Please design the upper cover of a mini servo. It closes the gear space, holds the servo in the car and guides the output shaft. Heights are from the servo's underside, x from the case centre, with the lead end at negative x.

- The case below ends at z 16.2, 36 x 15.3 mm, with a spigot 34.16 x 13.46 mm, 1.3 mm high. The spigot's corners are cut away to 1.8 mm from each screw's axis, to leave room for screw columns.
- Output shaft at x -6.8: journal 6.5 mm across at z 29.6, widening downward by 0.6° a side; up to 57 N sideways. The horn turns above z 29.6. The gear on it is 12.9 mm across and its teeth end at z 27.15. A nub on the gear, radius 4.25 to 5.5 mm and 50° wide, rises to z 28.3 and must be stopped 90° each way from pointing at the lead end; 44 N.
- Pin at x 1.9, 1.2 mm, held below, ends at z 28.1. Its gear ends at z 27.15, with a recess 2.6 mm wide and 0.75 mm deep.
- Pin at x 9.7, 1.2 x 9 mm, is held by this cover, from z 18.85 to 27.85; its lower end slides into a 1.23 mm socket in the case. Its gear ends at z 23.7.
- Four 1.6 mm screws rise to z 22.9 at x ±16.1, y ±5.75.
- Grommets with 4.8 mm necks, 2 mm long, at 43.5 x 7.7 mm; mounting face at z 19.4.

Dusty use; 200,000 a year.

The cover is a bearing housing as much as a lid, so I mould it in PA6-GF30 with a roof mostly 0.9 mm thick. The output bore is 6.57 mm at its upper end, 0.06 mm over the journal, and 2.05 mm long. At 57 N it sees about 5 MPa over the length behind its lead-in.

Two ribs beside the bore stop the nub. They hang in a round track under a raised boss, which keeps 0.8 mm of roof above the track.

The pin at x 9.7 is pressed into a 1.19 mm hole in a long boss, braced by three gussets against the gear's side load. The other pin slides into 1.23 mm. Its socket reaches down as a 2.4 mm snout into the gear's recess, which gains bearing length without height.

The ears are 2 mm thick. Their holes open outward through 3.4 mm mouths, so grommets push in from the end and stay. Below the ears the end walls lean inward to leave the lower mould half. Screws form threads over 4.7 mm, point included.

The part in CadQuery (millimetres):

```python
"""Top cover."""

from math import radians, tan
import cadquery as cq

CASE_L, CASE_W, CORNER_R = 36, 15.3, 1  # at the upper seam
WALL = 0.9
DRAFT = 0.6
FIT = 0.05
LEAD_IN = 0.3
BLEND_R = 0.25
SEAM_Z = 16.2
DECK_Z = 17.5
SLOPE = tan(radians(DRAFT))
SHOULDER_Z, STEP_Z, LEDGE_Z, CROWN_Z = 25.3, 27.6, 28.3, 28.7
LEDGE_X = 10
CROWN_W, CROWN_X, CROWN_FOOT_X = 13.6, (-14.2, 14.5), (-16.2, 16.8)
BOSS_D, BOSS_Z = 12.8, 29.3
PANEL_X, PANEL_L, RIM_W, RIM_H = 7.3, 8.8, 0.6, 0.4
DIMPLE_X, DIMPLE_D, DIMPLE_DEPTH = 5.9, 2.5, 0.5
PIP_D, PIP_H = 1.2, 0.2
ROOF_Z = CROWN_Z - WALL
EAR_SPAN, EAR_Z, EAR_T = 49.5, 19.4, 2
MOUNT_L, MOUNT_W, MOUNT_D, MOUTH_W = 43.5, 7.7, 4.8, 3.4
SCREW_X, SCREW_Y = 16.1, 5.75
CLEAR_D, PILOT_D, PILOT_Z, PILOT_MOUTH_H = 1.8, 1.4, 24, 2
COLUMN_R = 1.7
SCREWS = [(sx * SCREW_X, sy * SCREW_Y) for sx in (-1, 1) for sy in (-1, 1)]
STAGES = [(0.2, 10, 59), (0.3, 11, 41), (0.3, 11, 41), (0.6, 9, 20)]
FACES = [0.8, 1.4, 2.7, 3.3]  # of the wheels
CENTRES = [module * (pinion + wheel) / 2 for module, pinion, wheel in STAGES]
OUTPUT_X = -6.8
MIDDLE_X = OUTPUT_X + CENTRES[3]
OUTER_X = MIDDLE_X + CENTRES[2]
END_PLAY, PASS_GAP = 0.1, 0.4  # up and down, and between the wheels as drawn
THRUST_H = 0.15
OVERHANG = 0.25
FIRST_Z = DECK_Z + THRUST_H + END_PLAY
SECOND_Z = FIRST_Z + FACES[0] + PASS_GAP
THIRD_Z = SECOND_Z + FACES[1] + PASS_GAP
OUTPUT_Z = THIRD_Z + FACES[2] + PASS_GAP
SECOND_TOP_Z = THIRD_Z + FACES[2] + OVERHANG
GEAR_TOP_Z = OUTPUT_Z + FACES[3]
MIDDLE_PIN_L = 14
OUTER_PIN_L = 9
MIDDLE_PIN_Z, OUTER_PIN_Z = 14.1, 18.85  # their lower ends
PRESS_D, SLIDE_D, SOCKET_R = 1.19, 1.23, 1.5  # on ground core pins, which hold 0.01, and their centres 0.03
SHOULDER_R = 1.9
SNOUT_R = 1.2
SNOUT_L = 0.65
SPLINE_FOOT_Z = 29.6
JOURNAL_D = 6.5
BEARING_PLAY = 0.06  # on the diameter
SLEEVE_R, TRACK_R, TRACK_Z = 4.15, 5.6, 28.5  # the nub's track under the round boss
SLEEVE_Z = GEAR_TOP_Z + END_PLAY
TRAVEL = 90
NUB_ANGLE = 25
STOP_T = 1.1
STOP_L = 4.4


def level(z, x=0):
    return cq.Workplane("XY", origin=(x, 0, z))


def cone(r1, r2, height, x, y, z, up=1):
    return cq.Solid.makeCone(r1, r2, height, cq.Vector(x, y, z), cq.Vector(0, 0, up))


def rounded(length, width):
    return cq.Sketch().rect(length, width).vertices().fillet(CORNER_R)


def corners(reach):
    """The four corners of the case, out to that distance inside each screw."""
    return (
        cq.Sketch()
        .rarray(2 * (SCREW_X + reach), 2 * (SCREW_Y + reach), 2, 2)
        .rect(4 * reach, 4 * reach)
        .reset()
        .vertices()
        .fillet(reach)
    )


def core_out(length, width, reach, low, high):
    """A drafted block inside the case, from low to high, that leaves the four corners free."""
    columns = level(low).placeSketch(corners(reach)).extrude(high - low, taper=-DRAFT)
    return level(low).rect(length, width).extrude(high - low, taper=DRAFT).cut(columns)


def lead_in(x, y, z, d, size, up):
    """The cone that chamfers a hole's mouth at height z; up is 1 if the mouth looks up, -1 if it looks down."""
    return cone(d / 2 + size, d / 2 - size / 2, 1.5 * size, x, y, z, -up)


skirt = (EAR_Z - SEAM_Z) * SLOPE
ear_w, end, bore = CASE_W - 2 * skirt, CASE_L / 2, JOURNAL_D + 2 * (SPLINE_FOOT_Z - BOSS_Z) * SLOPE + BEARING_PLAY
snout_z, boss_z = SLEEVE_Z - SNOUT_L, SECOND_TOP_Z + END_PLAY

room_profile = (
    cq.Workplane("XZ")
    .polyline([(-end, SEAM_Z), (end, SEAM_Z), (end, SHOULDER_Z - WALL), (LEDGE_X - WALL, STEP_Z - WALL + LEAD_IN),
               (LEDGE_X - WALL - LEAD_IN, LEDGE_Z - WALL), (-LEDGE_X, LEDGE_Z - WALL), (-end, SHOULDER_Z - WALL)])
    .close()
    .extrude(CASE_W, both=True)
)
room_crown = (
    cq.Workplane("XZ")
    .polyline([(CROWN_X[0], SHOULDER_Z - WALL), (CROWN_X[1] - LEAD_IN, SHOULDER_Z - WALL),
               (CROWN_X[1] - WALL, ROOF_Z), (CROWN_X[0] + WALL, ROOF_Z)])
    .close()
    .extrude(CROWN_W / 2 - WALL, both=True)
)
room = (
    core_out(CASE_L - 2 * WALL, CASE_W - 2 * WALL, COLUMN_R, SEAM_Z, ROOF_Z)
    .intersect(room_profile)
    .union(room_crown)
    .faces(">Z")
    .edges()
    .fillet(BLEND_R)
)
# track of the output gear's nub, and the sleeve round the output shaft
room = room.union(level(ROOF_Z, OUTPUT_X).circle(TRACK_R).extrude(TRACK_Z - ROOF_Z, taper=DRAFT))
sleeve_h = TRACK_Z - SLEEVE_Z
room = room.cut(cone(SLEEVE_R - sleeve_h * SLOPE, SLEEVE_R, sleeve_h, OUTPUT_X, 0, SLEEVE_Z))
# ribs that stop the nub
stop = 180 - TRAVEL - NUB_ANGLE
for side in (-1, 1):
    room = room.cut(
        level(SLEEVE_Z + END_PLAY, OUTPUT_X)
        .transformed(rotate=(0, 0, side * stop))
        .center(SLEEVE_R - WALL / 2 + STOP_L / 2, -side * STOP_T / 2)
        .rect(STOP_L, STOP_T)
        .extrude(TRACK_Z - SLEEVE_Z - END_PLAY)
    )
# boss of the middle pin: a thrust shoulder and a snout
room = room.cut(level(SLEEVE_Z, MIDDLE_X).circle(SHOULDER_R).extrude(ROOF_Z - SLEEVE_Z))
room = room.cut(level(snout_z, MIDDLE_X).circle(SNOUT_R).extrude(SNOUT_L))
# boss of the outer pin
room = room.cut(level(boss_z, OUTER_X).circle(SOCKET_R).extrude(ROOF_Z - boss_z, taper=-DRAFT))
# pad that keeps the wall even under the dimple
room = room.cut(cone(PIP_D / 2, DIMPLE_D / 2 + DIMPLE_DEPTH, LEAD_IN, DIMPLE_X, 0, ROOF_Z - LEAD_IN))

# under the ears the end walls lean inward, for the lower half of the mould
cover = (
    level(SEAM_Z)
    .placeSketch(
        rounded(CASE_L - 2 * skirt, CASE_W),
        rounded(CASE_L, ear_w).moved(cq.Location(cq.Vector(0, 0, EAR_Z - SEAM_Z))),
    )
    .loft(ruled=True)
)
cover = cover.union(level(EAR_Z).placeSketch(rounded(CASE_L, ear_w)).extrude(LEDGE_Z - EAR_Z, taper=DRAFT))
# shoulders: a ramp at the cable end, a step and a ramp at the motor end
cover = cover.intersect(
    cq.Workplane("XZ")
    .polyline([(-end, SEAM_Z), (end, SEAM_Z), (end, SHOULDER_Z), (LEDGE_X, STEP_Z), (LEDGE_X, LEDGE_Z),
               (-LEDGE_X, LEDGE_Z), (-end, SHOULDER_Z)])
    .close()
    .extrude(CASE_W, both=True)
)
cover = (
    cover.faces()
    .filter(lambda face: face.normalAt().z > 0.5)
    .edges()
    .filter(lambda edge: abs(abs(edge.Center().x) - LEDGE_X) > FIT)
    .fillet(BLEND_R)
)
cover = cover.union(
    cq.Workplane("XZ")
    .polyline([(CROWN_FOOT_X[0], SHOULDER_Z), (CROWN_FOOT_X[1], SHOULDER_Z), (CROWN_X[1], CROWN_Z), (CROWN_X[0], CROWN_Z)])
    .close()
    .extrude(CROWN_W / 2, both=True)
)
# ears
cover = cover.union(level(EAR_Z).placeSketch(rounded(EAR_SPAN, ear_w)).extrude(EAR_T, taper=DRAFT))
cover = cover.cut(level(EAR_Z).rarray(MOUNT_L, MOUNT_W, 2, 2).circle(MOUNT_D / 2).extrude(EAR_T))
cover = cover.cut(level(EAR_Z).rarray(EAR_SPAN, MOUNT_W, 2, 2).rect(EAR_SPAN - MOUNT_L, MOUTH_W).extrude(EAR_T))
# round boss, label rim, and the dimple with its pip
cover = cover.union(level(CROWN_Z, OUTPUT_X).circle(BOSS_D / 2).extrude(BOSS_Z - CROWN_Z))
cover = cover.union(
    level(CROWN_Z, PANEL_X)
    .rect(PANEL_L, CROWN_W)
    .rect(PANEL_L - 2 * RIM_W, CROWN_W - 2 * RIM_W)
    .extrude(RIM_H)
)
ball = (DIMPLE_D**2 / 4 + DIMPLE_DEPTH**2) / (2 * DIMPLE_DEPTH)
cover = cover.cut(cq.Workplane("XZ", origin=(DIMPLE_X, 0, CROWN_Z - DIMPLE_DEPTH + ball)).sphere(ball))
cover = cover.union(level(CROWN_Z - DIMPLE_DEPTH - FIT, DIMPLE_X).circle(PIP_D / 2).extrude(PIP_H + FIT))
cover = cover.cut(room)
# upper bearing of the output shaft, pin sockets and screw pilots
cover = cover.cut(cone(bore / 2 + (BOSS_Z - SLEEVE_Z) * SLOPE, bore / 2, BOSS_Z - SLEEVE_Z, OUTPUT_X, 0, SLEEVE_Z))
cover = cover.cut(lead_in(OUTPUT_X, 0, SLEEVE_Z, bore, LEAD_IN, -1))
for x, d, mouth, floor in (
    (MIDDLE_X, SLIDE_D, snout_z, MIDDLE_PIN_Z + MIDDLE_PIN_L + END_PLAY),
    (OUTER_X, PRESS_D, boss_z, OUTER_PIN_Z + OUTER_PIN_L),
):
    cover = cover.cut(level(mouth, x).circle(d / 2).extrude(floor - mouth))
    cover = cover.cut(lead_in(x, 0, mouth, d, LEAD_IN, -1))
cover = cover.cut(level(SEAM_Z).pushPoints(SCREWS).circle(PILOT_D / 2).extrude(PILOT_Z - SEAM_Z))
for x, y in SCREWS:
    cover = cover.cut(cone(CLEAR_D / 2 + FIT, CLEAR_D / 2, PILOT_MOUTH_H, x, y, SEAM_Z))

result = cover
```
